A 9.5 mm steel ball stands out of a coin track and steers coins to the exit. This spring holds the ball up from below and lets it sink when the track runs backward.

Datum: the ball's centre in its upper position.

- The ball should start to sink at 2 to 6 N and must be able to go down 2.5 mm, where it meets a fixed rib.
- The only place to fix the spring is a round boss, 6.4 mm across, centred 30 mm to one side. Its end faces down, 7 mm below the datum, and takes a 2.9 mm thread-forming screw.
- The ball's guide has a slot toward the boss, 7.6 mm wide at its mouth, which ends 4.1 mm beyond the ball's axis.
- It moves whenever the track reverses. Dry, dusty, 0 to 50 °C.
- 50,000 a year.

With 30 mm between boss and ball, a stamped leaf does the job with one screw. It is spring steel, 0.4 mm thick and 7 mm wide, so the guide's slot keeps it from turning about the screw.

Fitted, it rises 6 degrees from a bend of 2 mm radius just outside the boss. It is formed to 13 degrees, and the 7 degrees between bend it 3.1 mm at the ball. The ball pushes the leaf away from the boss, so it bends from the edge of the screw's head, 2.75 mm from the screw's axis. Over this free length of 27.4 mm the rate is 1.12 N/mm, which gives 3.5 N, near the middle of the range. At the bottom of the 2.5 mm travel it is 6.3 N. The stress at the head's edge is then 6.3 × 27.4 / 0.187 = about 920 MPa, so the strip has to be hardened.

The ball sits in a 4.2 mm hole near the leaf's end and can't roll off it.

CAD program (CadQuery, mm):

```python
"""Ball spring, drawn as fitted, at 6 degrees; it is formed to 13.

The origin is on the screw's axis at the boss's end, z up; the ball's centre, the brief's datum, is at x = 30, z = 7.
"""

import cadquery as cq
from math import cos, radians, sin, sqrt, tan

CLEAR = 3.2
BALL_D = 9.5
LEAF_T, LEAF_W, LEAF_L, LEAF_ROOT, LEAF_BEND, LEAF_R, LEAF_SEAT = 0.4, 7, 30, 4.5, 6, 2, 4.2


def polar(r, angle, about=(0, 0)):
    return about[0] + r * cos(radians(angle)), about[1] + r * sin(radians(angle))


SEAT_DEPTH = sqrt(BALL_D**2 - LEAF_SEAT**2) / 2
LEAF_ARM = (LEAF_L - LEAF_ROOT) / cos(radians(LEAF_BEND)) + SEAT_DEPTH * tan(radians(LEAF_BEND))


def leaf(thickness, width, root, arm, bend):
    """A strip with a screw hole and one bend; it ends half its width beyond the arm."""
    center = (root - LEAF_R * tan(radians(bend / 2)), LEAF_R)
    outer_r = LEAF_R + thickness
    tip = polar(arm + width / 2, bend, (root, 0))
    strip = (
        cq.Workplane("XZ")
        .moveTo(-width / 2, 0)
        .lineTo(center[0], 0)
        .threePointArc(polar(LEAF_R, bend / 2 - 90, center), polar(LEAF_R, bend - 90, center))
        .lineTo(*tip)
        .lineTo(*polar(thickness, bend - 90, tip))
        .lineTo(*polar(outer_r, bend - 90, center))
        .threePointArc(polar(outer_r, bend / 2 - 90, center), (center[0], -thickness))
        .lineTo(-width / 2, -thickness)
        .close()
        .extrude(width / 2, both=True)
    )
    return strip.cut(cq.Workplane("XY").circle(CLEAR / 2).extrude(1, both=True))


seat_x, seat_z = polar(LEAF_ARM, LEAF_BEND, (LEAF_ROOT, 0))
along_x, along_z = polar(1, LEAF_BEND)
seat_plane = cq.Plane(origin=(seat_x, 0, seat_z), xDir=(along_x, 0, along_z), normal=(-along_z, 0, along_x))

spring = leaf(LEAF_T, LEAF_W, LEAF_ROOT, LEAF_ARM, LEAF_BEND)
spring = spring.cut(cq.Workplane(seat_plane).circle(LEAF_SEAT / 2).extrude(1, both=True))  # the ball stands through it

result = spring
```
